- Role: upper shell of a vacuum cleaner's floor nozzle.
- Datum: floor z = 0, front edge x = 0, middle y = 0.
- Sole below: 103 × 260 mm, with a tongue 85 mm wide reaching back to x = 160, joined at z = 5. Four 3.5 × 13 screws come up through bosses ending at z = 30.3, at (60, ±113) and (108, ±33.3).
- Neck: barrel of 25 mm radius, 48 mm wide, axis at x = 138, z = 30.3, on 10 mm trunnions; it tilts from level to 45° up, where this shell's rear edge stops it.
- Air: drawn at up to 0.25 bar of suction from the sole's duct, which opens at x = 85, between the walls round the barrel and into the neck.
- Foot pedal: 50 × 39 mm, y = −94 to −55; it rocks 39°. Its 4.4 mm shaft lies at x = 59, z = 37, with bearings at y = −100, −43 and 43.
- Brush carrier: 4 mm pivot at x = 95, z = 15.1, bearings at y = ±47 and ±110.
- Two wheels: 36 mm across, 9.1 mm bore, from y = ±44 outward, axle at x = 134, z = 18; washer and 3.5 mm screw.
- Load: 100 N through the neck.
- 100,000 a year.

This shell closes everything that moves in the nozzle, so I let it carry the upper half of each bearing. Shafts are laid in the sole, and putting the top on traps them without clips.

It is an ABS moulding with 2 mm walls and a straight upward pull; only the wheel stubs need slides. The head is low, about 45 mm at its highest, and a hump rises behind it to clear the neck's barrel. Walls beside the barrel have half holes of 10.4 mm for the trunnions. They are 1.4 mm thick at the axis. Even if the top took the full 100 N alone, that is 50 / (1.4 × 5) = 7 MPa.

These walls stand 24.6 mm from the middle at the axis, 0.6 mm clear of the barrel, because their draft brings them in to 24.6 − 25 × tan 0.6° = 24.34 mm at the barrel's top. That leaves 0.34 mm a side. Starting from 0.3 mm at the axis, they would leave only 0.04 mm there, less than mouldings vary, and the neck could bind. The sole's walls below them lean in the same way toward the barrel's underside, so I ask the sole's designer to set them 24.6 mm from the middle at the axis too, 0.3 mm further out on each side.

Ribs reach down from the roof to the pedal's shaft and the brush pivot. Four 7 mm posts take the screws. The pedal's opening is about 66 × 40 mm, which leaves at least 0.6 mm at each side of the pedal.

The wheel stubs are 9 mm across and cored for their screws.

The model, in CadQuery:

```python
"""Nozzle top."""

from math import cos, radians, tan
import cadquery as cq

THIN = 2
DRAFT = 0.6
PLAY = 0.3
PILOT = {2.9: 2.3, 3.5: 2.8, 4.2: 3.4}  # cored holes for tapping screws
NOZZLE_L = 103
NOZZLE_HALF = 130
DECK_Z = 5
HUMP = [(28, 10, 39), (42, 24, 47), (75, 36, 56), (110, 40, 60.5), (145, 41, 62.5), (172, 41, 63)]  # x, half width, top
CHEEK = (141, 62), (166, 22)
NECK_X = 138
NECK_Z = 30.3
BARREL_R = 25
BARREL_HALF = 24
TRUNNION_D = 10
ROCKER_X = 59
ROCKER_Z = 37
ROCKER_Y = (-94, -55)
CAM_L = 18.7
CAM_R = 2.3
PAST_CENTRE = 5
SMALL_WHEEL_X = 134
SMALL_WHEEL_R = 18
SMALL_WHEEL_Y = 44
CARRIER_TOP = ROCKER_Z - CAM_L * cos(radians(PAST_CENTRE)) - CAM_R
DUCT_X = (22, 85)
PIVOT_X = 95
PIVOT_Z = CARRIER_TOP - THIN / 2
PIVOT_D = 4
PIVOT_SEATS = (-110, -47, 47, 110)
NOZZLE_SCREWS = [(x, s * y) for x, y in ((60, 113), (108, 33.3)) for s in (-1, 1)]
SHAFT_SEATS = (-100, -43, 43)


def slope(angle):
    return tan(radians(angle))


def bar(x0, x1, y0, y1, z0, z1, draft=DRAFT):
    """A rectangle at z0 drawn to z1, narrowing by the draft."""
    less = abs(z1 - z0) * slope(draft)
    return (
        cq.Workplane("XY", origin=((x0 + x1) / 2, (y0 + y1) / 2, z0))
        .rect(x1 - x0, y1 - y0)
        .workplane(offset=z1 - z0)
        .rect(x1 - x0 - 2 * less, y1 - y0 - 2 * less)
        .loft(ruled=True)
    )


def post(d, z0, z1, draft=DRAFT, x=0, y=0):
    """A circle at z0 drawn to z1, narrowing by the draft."""
    return (
        cq.Workplane("XZ", origin=(x, y, 0))
        .polyline([(0, z0), (d / 2, z0), (d / 2 - abs(z1 - z0) * slope(draft), z1), (0, z1)])
        .close()
        .revolve(360, (0, 0, 0), (0, 1, 0))
    )


def beyond(a, b, reach=500):
    """All that lies to the left of the line from a to b in side view."""
    a, b = cq.Vector(*a), cq.Vector(*b)
    way = (b - a).normalized() * reach
    left = cq.Vector(-way.y, way.x)
    corners = [(v.x, v.y) for v in (a - way, b + way, b + way + left, a - way + left)]
    return cq.Workplane("XZ", origin=(0, reach, 0)).polyline(corners).close().extrude(2 * reach)


def rod(d, x, z, y0, y1):
    """A post along y."""
    return cq.Workplane("XZ", origin=(x, y1, z)).circle(d / 2).extrude(y1 - y0)


def hood(inset):
    """The nozzle's head and the hump over its neck."""
    i = inset
    head = (
        cq.Workplane("XZ", origin=(0, NOZZLE_HALF + 5, 0))
        .moveTo(1 + i, 35.5 - i)
        .threePointArc((55, 44.5 - i), (NOZZLE_L - 1 - i, 44 - i))
        .lineTo(NOZZLE_L - i, DECK_Z)
        .lineTo(i, DECK_Z)
        .close()
        .extrude(2 * (NOZZLE_HALF + 5))
    )
    head = head.edges(cq.selectors.NearestToPointSelector((1 + i, 0, 35.5 - i))).fillet(16 - i)
    head = head.intersect(bar(-10, NOZZLE_L + 10, i - NOZZLE_HALF, NOZZLE_HALF - i, DECK_Z, 50, 2))
    head = (
        head.edges()
        .filter(lambda e: e.Center().z > DECK_Z + 1 and abs(e.Center().y) > 100)
        .fillet(4 - i)
    )
    rows = []
    for x, half, top in HUMP:
        at = x + i * (x == HUMP[0][0])
        corners = [(i - half - 2, DECK_Z), (half + 2 - i, DECK_Z), (half - i, top - i), (i - half, top - i)]
        row = cq.Wire.makePolygon([cq.Vector(at, y, z) for y, z in corners], close=True)
        rows.append(row.fillet2D(7 - i, [v for v in row.Vertices() if v.Z > DECK_Z + 1]))
    return head.union(cq.Solid.makeLoft(rows, False))


def throat(grow, z, draft):
    # Walls round the neck's barrel, from the level of its axis; twice the play, since their draft takes up 0.26 of it
    half = BARREL_HALF + 2 * PLAY + grow
    return bar(DUCT_X[1] - grow, NECK_X + 20 + 5 * (not grow), -half, half, NECK_Z, z, draft)


def half_bearings(to, reach):
    # Ribs from the level of each axis to a shell, for the pedal's shaft and the brush carrier's pivot
    shaft = [
        bar(ROCKER_X - 4.7, ROCKER_X + 4.7, y - 1, y + 1, ROCKER_Z, to, -DRAFT)
        .cut(rod(4.7, ROCKER_X, ROCKER_Z, y - 3, y + 3))
        for y in SHAFT_SEATS
    ]
    return shaft + [
        bar(PIVOT_X - 4.7, PIVOT_X + reach, y - 0.8, y + 0.8, PIVOT_Z, to, -DRAFT)
        .cut(rod(PIVOT_D + PLAY, PIVOT_X, PIVOT_Z, y - 3, y + 3))
        for y in PIVOT_SEATS
    ]


x, (y0, y1) = ROCKER_X, ROCKER_Y
inside = (
    throat(1.4, 70, -DRAFT)
    .cut(throat(0, 70, DRAFT))
    .cut(rod(TRUNNION_D + 0.4, NECK_X, NECK_Z, -30, 30))
    .cut(bar(NECK_X + 9, 200, -40, 40, 0, 80))
    .union(bar(NECK_X - 5, NECK_X - 3, -25, 25, NECK_Z + BARREL_R + PLAY, 70, -DRAFT))
)
for sx, sy in NOZZLE_SCREWS:
    inside = inside.union(post(7, NECK_Z, 70, -DRAFT, sx, sy))
for rib in half_bearings(70, 8):
    inside = inside.union(rib)
inside = inside.intersect(hood(1))

p = (
    hood(0)
    .cut(hood(THIN))
    .union(inside)
    .cut(beyond(*CHEEK))
    .cut(beyond(CHEEK[1], (CHEEK[1][0] + 0.5, 0)))
)
for sx, sy in NOZZLE_SCREWS:
    p = p.cut(post(PILOT[3.5] + 0.15, NECK_Z, 42.5 if sx < NOZZLE_L else 56, x=sx, y=sy))
window = (
    cq.Workplane("XY", origin=(x + 2, (y0 + y1) / 2, 30))
    .rect(66, y1 - y0 + 1.2)
    .extrude(20)
    .edges("|Z")
    .fillet(1.5)
)
p = p.cut(window)
y = SMALL_WHEEL_Y
stub = (
    cq.Workplane("XY", origin=(SMALL_WHEEL_X, 0, SMALL_WHEEL_R))
    .polyline([(0, y - 2.5), (6, y - 2.5), (6, y - 0.2), (4.5, y - 0.2), (4.35, y + 13.3), (1.5, y + 13.3), (1.3, y - 1.5), (0, y - 1.5)])
    .close()
    .revolve(360, (0, 0, 0), (0, 1, 0))
)
p = p.union(stub).union(stub.mirror("XZ"))

result = p
```
